- Insulates one stator slot from its coils in a 48 V motor.
- The stack is 68 mm long, with twelve slots between teeth 7.5 mm wide.
- Measured from the shaft axis along a tooth, its flank runs from 29.5 to 43.5 mm, with 0.8 mm corners. The slot's back is two flats that meet in a 10 mm radius.
- Under each tooth tip is a ledge 2.6 mm wide; the mouth between the tips is 3 mm.
- A needle winds 1.3 mm enamelled wire tightly round the teeth, and must find the mouth open.
- The end insulators on the stack's faces are 1.5 mm thick.
- The winding runs at 130 °C, and trips at 150 °C. It is varnished afterwards.
- 12,000 a year.

The slot has one section from end to end, so the liner can be an extruded profile, cut to length. PPSU keeps its shape well above the 150 °C trip point.

It follows the slot's wall at 0.5 mm thick, which takes little room from the copper and still stands up by itself while the needle works. A lip of 2.5 mm turns in under each tooth tip. The ledge there is 2.6 wide, so the lip covers it but stays out of the mouth. The lips also stop the liner from being pulled out toward the rotor.

The length is 70 mm, which leaves 1 mm proud at each end. That covers the sharp edge of the last sheet and overlaps the end insulator, without standing above its 1.5 mm.

The part in CadQuery (millimetres):

```python
"""Slot liner."""

import math
import cadquery as cq

SHEET, SHEETS = 0.5, 136
STACK = SHEET * SHEETS
SLOTS = 12
TOOTH_W = 7.5
TOOTH_TIP = 29.5
TOOTH_ROOT = 43.5
SLOT_R = 0.8
SLOT_BACK_R = 10
LINER_T, LINER_LIP, LINER_PROUD = 0.5, 2.5, 1


def polar(radius, angle):
    return radius * math.cos(math.radians(angle)), radius * math.sin(math.radians(angle))


def swung(points, angle):
    c, s = polar(1, angle)
    return [(x * c - y * s, x * s + y * c, *rest) for x, y, *rest in points]


def outline_face(points):
    shape = cq.Sketch().polygon([point[:2] for point in [*points, points[0]]])
    for radius in {point[2] for point in points if len(point) > 2}:
        corners = [point[:2] for point in points if point[2:] == (radius,)]
        shape = (
            shape.vertices()
            .filter(lambda v: any(math.dist((v.X, v.Y), c) < 1e-4 for c in corners))
            .fillet(radius)
            .reset()
        )
    return shape


HALF_PITCH = 180 / SLOTS


def slot_side(points):
    """Points beside the tooth that lies along x, seen from the slot that lies along x: the lower side, then the upper."""
    lower = swung(points, -HALF_PITCH)
    return lower, [(x, -y, *rest) for x, y, *rest in lower[::-1]]


LINER_L = STACK + 2 * LINER_PROUD


def liner_face(inset):
    """One face of the liner: the slot's wall, moved in by inset."""
    r = SLOT_R - inset
    tip, root, flank = TOOTH_TIP + inset, TOOTH_ROOT - inset, TOOTH_W / 2 + inset
    lower, upper = slot_side([(tip, TOOTH_W / 2 + LINER_LIP), (tip, flank, r), (root, flank, r)])
    return [*lower, (root / math.cos(math.radians(HALF_PITCH)), 0, SLOT_BACK_R - inset), *upper]


LINER_OUTLINE = [*liner_face(0), *liner_face(LINER_T)[::-1]]

liner = cq.Workplane("XY").placeSketch(outline_face(LINER_OUTLINE)).extrude(LINER_L)

result = liner
```
